To change a toy quadcopter's battery without tools, the owner opens a captive door that closes both the tail end and the rear floor of the battery bay. From its hinge axis, which runs across the craft in bearings for 2 mm pivots with 28.9 mm between their end walls, the bay is 26.2 mm wide between 1 mm walls that end 26 mm to the rear; its floor level lies 1.1 mm up, its roof 10.1 mm up, and a 15.5 mm wide lintel, 25 mm to the rear, offers a catching edge 11.9 mm up. The lintel's front is bevelled, from 26.6 mm to the rear at the roof to 25 mm at 11.6 mm up, and the roof is open from there forward to 14.9 mm behind the hinge. Beside the door the bay floor's two rails, 26.2 mm apart, run on to 13.8 mm behind the hinge. The 14 g battery ends 12.2 mm behind the hinge and can press 0.7 N downward or toward the tail, its plugs fill the space from 15.9 mm on, and the ground is 27.5 mm below the hinge when the door hangs open; 100,000 a year.

One piece must be hinge, lid and spring, which suits moulded ABS. The plate is 1.1 mm thick and 26 mm long, so it hangs open 1.5 mm clear of the ground.

The latch is an upright tongue at the tail, pressed forward to open. It is 14.4 mm wide at its root, 0.7 mm thick from root to tip, and about 11 mm long up to the barb. The barb overlaps the lintel by 0.5 mm, and the door's swing carries it another 0.4 mm to the rear before it is past the edge, so the tongue must give 0.9 mm. Shutting bends it at the barb and strains it by 1.5 × 0.7 × 0.9 / 11² = 0.8%. A finger reaches it only below the lintel: pressed 4.5 mm above the plate, it strains by 3 × 0.7 × 0.9 / (4.5 × (3 × 11 − 4.5)) = 1.5%. ABS yields at about 2.5%. A tongue 1.15 mm thick with an overlap of 0.9 mm would have to give 1.3 mm, at 3 × 1.15 × 1.3 / (4.5 × (3 × 11 − 4.5)) = 3.5%, and would soon whiten and crack. The barb points to the rear, so a knock from inside sets it deeper.

A rib 12.9 mm behind the hinge stops the battery before it reaches the plugs and sends the push into the pivots. Side wings close against the lower edges of the bay's walls.

The tongue's sides taper by 3°, because the mould's halves shut beside them; the plate is notched behind it so that steel can form the barb.

CAD program (CadQuery, mm):

```python
"""Battery door."""

import math
import cadquery as cq

WALL = 0.9
DRAFT, SHUT_LEAN = 1, 3  # SHUT_LEAN: of faces beside which the mould's halves shut on each other
LEAD_IN = 0.3
PLAY = 0.15  # a side, between mouldings
CELL = (45, 25, 8)  # lithium polymer pack 802543 with its protection board; the bay takes a swollen one of 45.8 x 25.8 x 8.8
BAY_W, BAY_FRONT, BAY_REAR, BAY_ROOF, BAY_FLOOR, BAY_WALL = 26.2, 30, -29, -5.4, -14.4, 1
CELL_REAR = BAY_FRONT - 0.2 - CELL[0]
DOOR_X, DOOR_T, PIVOT_D, PIVOT_L, DOOR_GAP = -3, 1.1, 2, 1.2, 0.2
HINGE_Z = BAY_FLOOR - DOOR_T
CELL_STOP_X, CELL_STOP = CELL_REAR - 0.7, (1, 14, 2.8)
LINTEL_X = -28
LINTEL_TOP = -3.6
WING_X = -17.5
LATCH_W, LATCH_ROOT_T, LATCH_TIP_T, LATCH_SLIT, BARB, BARB_H = 14.4, 0.7, 0.7, 1.1, 0.5, 1.4  # LATCH_W at its root; thin, so that a finger's press doesn't overstrain the ABS
LATCH_X, LATCH_Z = LINTEL_X + 0.1 - DOOR_X, LINTEL_TOP + PLAY - HINGE_Z  # root of the barb, from the hinge
LATCH_FOOT = LATCH_X + 0.15


def tan(degrees):
    return math.tan(math.radians(degrees))


def drafted(length, width, tip, root):
    """A drafted block: length by width at the height tip, growing toward root."""
    grow = 2 * abs(root - tip) * tan(DRAFT)
    return (
        cq.Workplane("XY", origin=(0, 0, tip))
        .rect(length, width)
        .workplane(offset=root - tip)
        .rect(length + grow, width + grow)
        .loft(ruled=True)
    )


def shut_wedge(plane, width, z, way, span):
    """A wedge across a plane, between the two heights of span: width wide at the height z, it opens upward (way 1) or downward (-1) by SHUT_LEAN a side."""
    right = [(width / 2 + way * (level - z) * tan(SHUT_LEAN), level) for level in sorted(span)]
    left = [(-across, level) for across, level in right[::-1]]
    return cq.Workplane(plane).polyline(right + left).close().extrude(2 * BAY_FRONT, both=True)


def latch_wedge():
    """The latch tapers between the sides of this wedge."""
    return shut_wedge("YZ", LATCH_W, 0, -1, (-DOOR_T, LATCH_Z + 2 * BARB_H))


width, rear, tail_top = BAY_W - 2 * DOOR_GAP, BAY_REAR - DOOR_X, BAY_ROOF - DOOR_GAP - HINGE_Z

# a thin tongue, pressed forward to open; a knock from inside only sets its barb deeper
latch = (
    cq.Workplane("XZ")
    .polyline([
        (LATCH_FOOT, 0),
        (LATCH_FOOT + LATCH_ROOT_T + 0.6, 0),
        (LATCH_FOOT + LATCH_ROOT_T + 0.6, DOOR_T),
        (LATCH_FOOT + LATCH_ROOT_T, DOOR_T + 0.6),
        (LATCH_X + LATCH_TIP_T, LATCH_Z + BARB_H),
        (LATCH_X + LEAD_IN, LATCH_Z + BARB_H),
        (LATCH_X - BARB - 0.1, LATCH_Z + LEAD_IN),
        (LATCH_X - BARB - 0.1, LATCH_Z),
        (LATCH_X, LATCH_Z),
    ])
    .close()
    .extrude(LATCH_W, both=True)
    .intersect(latch_wedge())
)

# in the plate, behind the latch
notch = (
    cq.Workplane("XY", origin=(rear, 0, 0))
    .box(2 * (LATCH_FOOT + LATCH_ROOT_T / 2 - rear), 2 * LATCH_W, DOOR_T, centered=(True, True, False))
    .intersect(latch_wedge())
)

plate = cq.Workplane("XY", origin=(rear, 0, 0)).box(-rear, width, DOOR_T, centered=(False, True, False))
# wings that shut against the bay's walls
wings = cq.Workplane("XY", origin=(rear, 0, 0)).box(
    WING_X - BAY_REAR, BAY_W + 2 * BAY_WALL, DOOR_T, centered=(False, True, False)
)
door = plate.union(wings).cut(notch)

door = door.union(cq.Workplane("XZ").circle(DOOR_T).extrude(width / 2, both=True))
door = door.union(cq.Workplane("XZ").circle(PIVOT_D / 2).extrude(BAY_W / 2 + PIVOT_L, both=True))  # pivots

# the tail on either side of the latch
cheek = (width - LATCH_W) / 2 - LATCH_SLIT - LEAD_IN
for side in (-1, 1):
    tail = drafted(WALL, cheek, tail_top, DOOR_T)
    door = door.union(tail.translate((LATCH_FOOT + WALL / 2, side * (width - cheek - 2 * DOOR_GAP) / 2, 0)))

door = door.union(latch)

# this rib stops the cell short of the plugs, and leads its knocks into the pivots
rib = cq.Workplane("XY", origin=(CELL_STOP_X - DOOR_X - CELL_STOP[0] / 2, 0, DOOR_T)).box(
    *CELL_STOP, centered=(True, True, False)
)
door = door.union(rib)

result = door
```
